This shaft takes torque from a mini servo's last pinion to the user's horn: 0.73 N m at stall with 36 N sideways at the horn, half-turn travel, outer end wet. Heights in mm from the servo's base:

- Lower bearing: bore 4, z 18.6 to 20.6. Stays in the case while the shaft lifts out.
- Magnet carrier: below z 18.3, must keep its angle to the shaft.
- Pinion: 12 teeth, module 0.3, 20 degrees, shift +0.5, 7.49 away, z 22.9 to 26.3. Reduction about 3.1. The housing allows a radius of 6.05.
- On the pinion's axis, a 10.2 wheel at z 20.8 to 21.6 and an 11.1 wheel at z 26.3 to 28.1.
- Upper bearing: bore 6, z 28.6 to 31.1.
- O-ring: 5.8×0.8, z 31.65 to 32.6, in a 7.3 groove.
- Horn: above z 33.2, standard 25-tooth 5.9 spline, M3 screw. Top limit z 38.

1,500 a year.

Teeth and seal track must be hard, and the top end must not rust, so the shaft is hardened stainless 420. It is turned from bar with its wheel in one piece, so no joint can slip; then the spline is milled and the teeth are hobbed.

The wheel has 37 teeth, 11.7 over the tips and 3.1 wide. Above it the shaft narrows to a 3.58 neck, which clears the neighbouring wheel by 0.15. This is the weakest section in torsion: 16 × 730 / (π × 3.58³) = 81 MPa.

The upper journal is 6.005, tight in its bearing against a 6.8 collar. The foot is 3.995 and slips out of the lower one. Below it, a 2.5 tip with a flat keys the magnet carrier.

The seal track is 5.95, so the upper bearing passes over it. The spline's vees stop at z 32.95, above the O-ring. The top is at z 37.3, with M3 thread 4.5 deep.

The part in CadQuery (millimetres):

```python
"""Output shaft."""

import math
import cadquery as cq

OUTPUT_X = -6.6
LEAD_IN = 0.2
TIP_ROOM = 0.15
MODULE = 0.3  # the finest hob, in the fast stages too
PRESSURE_ANGLE, SHIFT, TOPPING, BACKLASH = 20, 0.5, 0.1, 0.01  # the backlash is each gear's share
# Each gear's teeth and shift
THIRD_WHEEL = (36, -SHIFT)
THIRD_PINION, OUTPUT_WHEEL = (12, SHIFT), (37, 0)


def involute(angle):
    return math.tan(angle) - angle


def centre_distance(pinion, wheel):
    """Shifts that don't cancel raise the working pressure angle, and set the axes further apart."""
    alpha = working = math.radians(PRESSURE_ANGLE)
    teeth, shift = pinion[0] + wheel[0], pinion[1] + wheel[1]
    goal = involute(alpha) + 2 * math.tan(alpha) * shift / teeth
    for _ in range(5):
        working -= (involute(working) - goal) / math.tan(working) ** 2
    return round(MODULE * teeth / 2 * math.cos(alpha) / math.cos(working), 2)


def tip_d(gear):
    teeth, shift = gear
    return MODULE * (teeth + 2 + 2 * shift) - (TOPPING if shift > 0 else 0)


def root_d(gear):
    teeth, shift = gear
    return MODULE * (teeth - 2.5 + 2 * shift)


CENTRE_X = OUTPUT_X + centre_distance(THIRD_PINION, OUTPUT_WHEEL)
SPLINE_TEETH, SPLINE_ROOT_D = 25, 5.3  # 90 degree vees
SPLINE_D, SPLINE_TOP, SPLINE_NOSE_D, SPLINE_NOSE_L = 5.9, 37.3, 4.9, 0.8
HORN_SCREW, HORN_LEAD, HORN_SINK_D = 3, 0.5, 3.4
HORN_THREAD_L, HORN_DRILL_L = 4.5, 6
SPLINE_FOOT = 32.95  # the vees run out here, above the seal's track
COLLAR_D, COLLAR_Z = 6.8, 28.3
NECK_D = 2 * (CENTRE_X - OUTPUT_X - TIP_ROOM) - tip_d(THIRD_WHEEL)
OUTPUT_WHEEL_Z = (23, 26.1)
SHOULDER_D, FOOT_Z, FOOT_CHAMFER = 4.5, 18.3, 0.1
TIP_D, TIP_FLAT, TIP_Z = 2.5, 0.9, 16.5  # the flat clocks the magnet's carrier to the spline
UPPER_BEARING_BORE, UPPER_BEARING_WIDTH, UPPER_BEARING_Z = 6, 2.5, 28.6  # MR106
LOWER_BEARING_BORE, LOWER_BEARING_WIDTH, LOWER_BEARING_Z = 4, 2, 18.6  # MR84, open
LOWER_BEARING_TOP = LOWER_BEARING_Z + LOWER_BEARING_WIDTH
JOURNAL_D, FOOT_D = UPPER_BEARING_BORE + 0.005, LOWER_BEARING_BORE - 0.005  # k5 and g5
END_PLAY = 0.1
UPPER_SEAT_TOP = UPPER_BEARING_Z + UPPER_BEARING_WIDTH + END_PLAY
SEAL_TRACK_D, SEAL_TRACK_TOP = 5.95, 32.7
SEAL_LEAD_IN = 0.1


def level(z):
    return cq.Workplane("XY", origin=(0, 0, z))


def gear_plan(gear, z):
    """An involute gear with round roots and a tooth on +X."""
    teeth, shift = gear
    alpha = math.radians(PRESSURE_ANGLE)
    base, root, tip = MODULE * teeth / 2 * math.cos(alpha), root_d(gear) / 2, tip_d(gear) / 2
    thickness = math.pi / 2 + 2 * shift * math.tan(alpha) - BACKLASH / MODULE
    start = max(base, root + 0.45 * MODULE)
    radii = [start + (tip - start) * (k / 4) ** 1.5 for k in range(5)]

    def at(r, tooth, side=0):
        roll = math.acos(min(base / r, 1))
        half = thickness / teeth + involute(alpha) - involute(roll)
        angle = math.tau * tooth / teeth + side * half
        return r * math.cos(angle), r * math.sin(angle)

    plan = level(z).moveTo(*at(start, 0, -1))
    for k in range(teeth):
        plan = (
            plan.spline([at(r, k, -1) for r in radii[1:]], includeCurrent=True)
            .threePointArc(at(tip, k), at(tip, k, 1))
            .spline([at(r, k, 1) for r in radii[-2::-1]], includeCurrent=True)
            .threePointArc(at(root, k + 0.5), at(start, k + 1, -1))
        )
    return plan.close()


def shaft_profile():
    """Radius and height of the output shaft's corners, from its tip up."""
    tip, foot, shoulder, neck, collar = TIP_D / 2, FOOT_D / 2, SHOULDER_D / 2, NECK_D / 2, COLLAR_D / 2
    journal, track, spline, wheel_top = JOURNAL_D / 2, SEAL_TRACK_D / 2, SPLINE_D / 2, OUTPUT_WHEEL_Z[1]
    return [(tip - LEAD_IN, TIP_Z), (tip, TIP_Z + LEAD_IN), (tip, FOOT_Z), (foot - FOOT_CHAMFER, FOOT_Z), (foot, FOOT_Z + FOOT_CHAMFER),
            (foot, LOWER_BEARING_TOP), (shoulder, LOWER_BEARING_TOP), (shoulder, wheel_top), (neck, wheel_top), (neck, COLLAR_Z),
            (collar, COLLAR_Z), (collar, UPPER_BEARING_Z), (journal, UPPER_BEARING_Z), (journal, UPPER_SEAT_TOP),
            (track, UPPER_SEAT_TOP + SEAL_LEAD_IN), (track, SEAL_TRACK_TOP), (spline, SEAL_TRACK_TOP + SEAL_LEAD_IN),
            (spline, SPLINE_TOP - SPLINE_NOSE_L), (SPLINE_NOSE_D / 2, SPLINE_TOP)]


low, high = OUTPUT_WHEEL_Z
shaft = (
    cq.Workplane("XZ")
    .polyline([(0, TIP_Z), *shaft_profile(), (0, SPLINE_TOP)])
    .close()
    .revolve(360, (0, 0, 0), (0, 1, 0))
)
flat = cq.Workplane("XY", origin=(TIP_FLAT, 0, TIP_Z)).box(TIP_D, TIP_D, FOOT_Z - TIP_Z, centered=(False, True, False))
vee = cq.Wire.makePolygon([cq.Vector(0, 0, 0), cq.Vector(0.35, -0.35, 0), cq.Vector(0.35, 0.35, 0)], close=True)
vees = (
    level(SPLINE_FOOT)
    .polarArray(SPLINE_ROOT_D / 2, 0, 360, SPLINE_TEETH)
    .eachpoint(lambda loc: vee.moved(loc), True)
    .extrude(SPLINE_TOP - SPLINE_FOOT)
)
shaft = (
    shaft.cut(flat)
    .cut(vees)
    .copyWorkplane(level(SPLINE_TOP))
    .pushPoints([(0, 0)])
    .cskHole(HORN_SCREW, HORN_SINK_D, 90, HORN_THREAD_L)
    .pushPoints([(0, 0)])
    .hole(HORN_SCREW - HORN_LEAD, HORN_DRILL_L)
)

result = shaft.union(gear_plan(OUTPUT_WHEEL, low).extrude(high - low))
```
